Two upright rods guide the height adjustment of a mower's cutting unit; 20,000 rods a year. Each stands in a sheet-steel frame between two parallel faces 88 mm apart, and the 3 mm sheet has a 4.4 mm hole on the rod's axis at each end. Taking the lower face as zero, the unit's plastic bushes have their middles at 5 and 33 mm at the bottom of the stroke and at 55 and 83 mm at the top. Their bore is 8 mm and closes by 0.05 mm when they are pressed in. The second rod runs in a slot instead, which leaves it 0.36 mm on each side, fore and aft, at the height of the upper bush. A stone under the cutter tilts the unit with 13 N m, a stump met at the bottom of the stroke with 27 N m. The air is damp, the travel slow, and grease should not be needed. The rods also hold the frame's two faces apart.

At the top of the stroke the tilt gives 13 N m / 88 mm = 148 N at the ends, and 148 × 55 mm = 8.1 N m of bending in the rod. With 48.4 mm³ that is 168 MPa in one rod alone; the stump's 27 N m gives 307 N at the ends, 307 × 55 mm = 16.9 N m and 349 MPa, also in one rod alone. The second rod does not help, because the first bends by only about 0.26 mm at the upper bush, less than the second's play in its slot. Soft stainless 303 yields at about 240 MPa and would stay bent, so the rod must be made from cold-drawn 303 with a yield strength of at least 400 MPa. This steel also resists damp and cuts cleanly, which matters for two tapped ends.

The diameter is 7.9 mm, so some play remains in a bush that has closed. The surface is ground, because plastic bushes run dry on it. The length is the frame's 88 mm exactly, with both ends faced square. The rod then acts as a spacer, and its screws pull the sheet flat against it. Each end has an M4 thread 10 mm deep in a 14 mm hole. Chamfers of 0.5 mm keep the edges from scraping the bushes during assembly.

The part in CadQuery (millimetres):

```python
"""Guide rod."""

import cadquery as cq

ROD_D = 8
ROD_THREAD = 10
FRAME_T = 3
FRAME_Z = (151, 245)

ROD_LENGTH = FRAME_Z[1] - FRAME_Z[0] - 2 * FRAME_T
ROD_PLAY, ROD_DRILL = 0.1, 14  # a bush closes by 0.05 as it is pressed in

rod = (
    cq.Workplane("XY")
    .circle((ROD_D - ROD_PLAY) / 2)
    .extrude(ROD_LENGTH)
    .edges("%CIRCLE")
    .chamfer(0.5)
)
for end in ("<Z", ">Z"):
    rod = rod.faces(end).workplane(origin=(0, 0, 0)).cboreHole(3.3, 4, ROD_THREAD, ROD_DRILL)

result = rod
```
